A fixed table between two rows of bus seats stands on two legs. This part joins the top of each leg to the tabletop.
- The leg is an upright steel tube, 30 mm across with a 2 mm wall.
- The tabletop is beech plywood, 22 mm thick, 430 mm from one row of riders to the other and 900 mm across the bus. Each leg stands midway between the rows, 110 mm from the top's end.
- Wood screws of 4.2 × 19 mm come from below and mustn't pierce the top.
- A rider leans on the edge with 300 N, 215 mm from the leg's axis; assume that one leg takes it all.
- The part must stay at least 40 mm inside the tabletop's edges, clear of knees.
- Under the bus's roof, but between open sides, so damp and spray reach it; twenty a year.

The leaning rider makes 300 N × 215 mm = 64.5 N m, which this joint must pass from soft plywood into a thin tube. A flat plate welded across the tube's end does it without any bending work.

I make the plate 150 mm long toward the riders and 100 mm wide. It then bears on the wood 75 mm from the axis on the loaded side, while two screws hold 60 mm out on the other. About the pressed edge the rider's lever is 140 mm and the screws' is 135 mm, so they share 300 × 140 / 135 = 311 N.

The pressed side carries 611 N at 60 mm from the tube's wall. In 5 mm plate, 100 mm wide, that is about 88 MPa on average. But the tube is only 30 mm across, and the stress crowds at its weld. A plate of thickness t that a round hub of radius r tilts with a moment M sees about 0.95 M / (r t²), here 0.95 × 64,500 / (15 × 25) = 163 MPa, and the rider's 300 N adds nearly 20 MPa. These 180 MPa are over three quarters of the 235 MPa at which S235 yields: the plate holds, but it mustn't be thinner. A 5 mm plate also leaves 14 mm of screw in the 22 mm top.

The four holes are 5 mm, and the corners have 15 mm radii, since hands and knees come near them. The plate is painted after welding, against the damp.

The part in build123d (millimetres):

```python
"""Table bracket."""

import math
from build123d import *

TABLE_FOOT_T = 5
TABLE_SCREWS = [(x, y) for x in (-60, 60) for y in (-35, 35)]


def outline(*corners):
    """A face through corners (x, y); (x, y, r) is rounded."""
    points, rounds = [Vector(c[0], c[1]) for c in corners], []
    for k, (p, corner) in enumerate(zip(points, corners)):
        if len(corner) < 3:
            rounds.append((p, None, p))
            continue
        a, b = (points[k - 1] - p).normalized(), (points[(k + 1) % len(points)] - p).normalized()
        half = math.acos(a.dot(b)) / 2
        back = corner[2] / math.tan(half)
        rounds.append((p + a * back, p + (a + b).normalized() * (corner[2] / math.sin(half) - corner[2]), p + b * back))
    edges = []
    for (start, middle, end), (following, _, _) in zip(rounds, rounds[1:] + rounds[:1]):
        if middle is not None:
            edges.append(Edge.make_three_point_arc(start, middle, end))
        if (following - end).length > 1e-6:
            edges.append(Edge.make_line(end, following))
    return face_up(edges)


def face_up(edges):
    face = Face(Wire(edges))
    return face if face.normal_at().Z > 0 else -face


def plate(t, shape, *holes, less=()):
    """A flat piece on the XY plane. Holes: (diameter, places)."""
    with BuildPart() as piece:
        with BuildSketch():
            add(shape)
            for cut_out in less:
                add(cut_out, mode=Mode.SUBTRACT)
            for d, places in holes:
                with Locations(*places):
                    Circle(d / 2, mode=Mode.SUBTRACT)
        extrude(amount=t)
    return piece.part


def rectangle(x0, y0, x1, y1, r=0):
    return outline(*[(x, y, r) if r else (x, y) for x, y in ((x0, y0), (x1, y0), (x1, y1), (x0, y1))])


def centred(w, h, r=0):
    return rectangle(-w / 2, -h / 2, w / 2, h / 2, r)


result = plate(TABLE_FOOT_T, centred(150, 100, 15), (5, TABLE_SCREWS))
```
